A press column slides along two beams, and each beam needs a fixed stop at both ends of the travel. That makes 48 a year. Design the stop that is welded on the beam.

Measure heights from the beam's top and depths from its rear face. A bumper, 30 mm across with an M8 stud 16 long, has its axis at depth 162 and height 115. An M12 proximity switch, held by two nuts 17 across flats, points the same way at depth 122, height 115. Only half of the stops carry the switch, but all should be alike.

A 32 mm screw runs past at depth 65, height 68. Covers close the space at depth 200 and height 138. If the drive stalls against the stop, the bumper passes on 7.4 kN along the beam.

A stalled drive is the case that counts. 7.4 kN at 115 mm above the beam bends the root with 851 N m. A flat bar 80 wide and 25 thick has a section modulus of 8,333 mm³ there, so it sees 102 MPa, which S235 carries.

The 80 mm width, from depth 105 to 185, takes in both axes. It stays 24 mm clear of the turning screw and 15 mm inside the front cover. The top ends at height 130, 8 mm under the cover.

The bumper's stud screws into an M8 thread through the full 25 mm, so it needs no nut behind. The switch gets a plain 12.5 mm hole, because its own two nuts set how far it stands out. Sawn bar with two holes is all it takes, and drilling the switch hole in every lug keeps them to one kind.

The model, in build123d:

```python
"""Stop lug. y is the depth from the beam's rear face; z counts from the beam's underside, so the beam's top lies at z = TUBE."""

from build123d import *

TUBE = 120
LUG_T, LUG_Y, LUG_TOP, LUG_BUMPER, LUG_SENSOR = 25, (105, 185), 250, (162, 235), (122, 235)
SENSOR_HOLE = 12.5
DOWN = (Align.CENTER, Align.CENTER, Align.MAX)
WAY = {sign + name: Vector(*(float(sign + "1") * (name == other) for other in "XYZ")) for sign in "+-" for name in "XYZ"}


def on(face, level, points=((0, 0),), across=None):
    """Places on the face that looks along +X, -Y, ...; points give the other two coordinates in their order, and z looks out of the face."""
    k = "XYZ".index(face[1])
    return [Plane((*p[:k], level, *p[k:]), x_dir=WAY[across or ("+Y" if k == 0 else "+X")], z_dir=WAY[face]).location for p in points]


def about(middle, size):
    return middle - size / 2, middle + size / 2


def block(xs, ys, zs, mode=Mode.ADD):
    with Locations((sum(xs) / 2, sum(ys) / 2, sum(zs) / 2)):
        Box(abs(xs[1] - xs[0]), abs(ys[1] - ys[0]), abs(zs[1] - zs[0]), mode=mode)


def drill(places, d, depth):
    with Locations(*places):
        Cylinder(d / 2, depth, align=DOWN, mode=Mode.SUBTRACT)


with BuildPart() as lug:
    block(about(0, LUG_T), LUG_Y, (TUBE, LUG_TOP))
    drill(on("+X", LUG_T / 2, [LUG_BUMPER]), 8, LUG_T)
    drill(on("+X", LUG_T / 2, [LUG_SENSOR]), SENSOR_HOLE, LUG_T)

result = lug.part
```
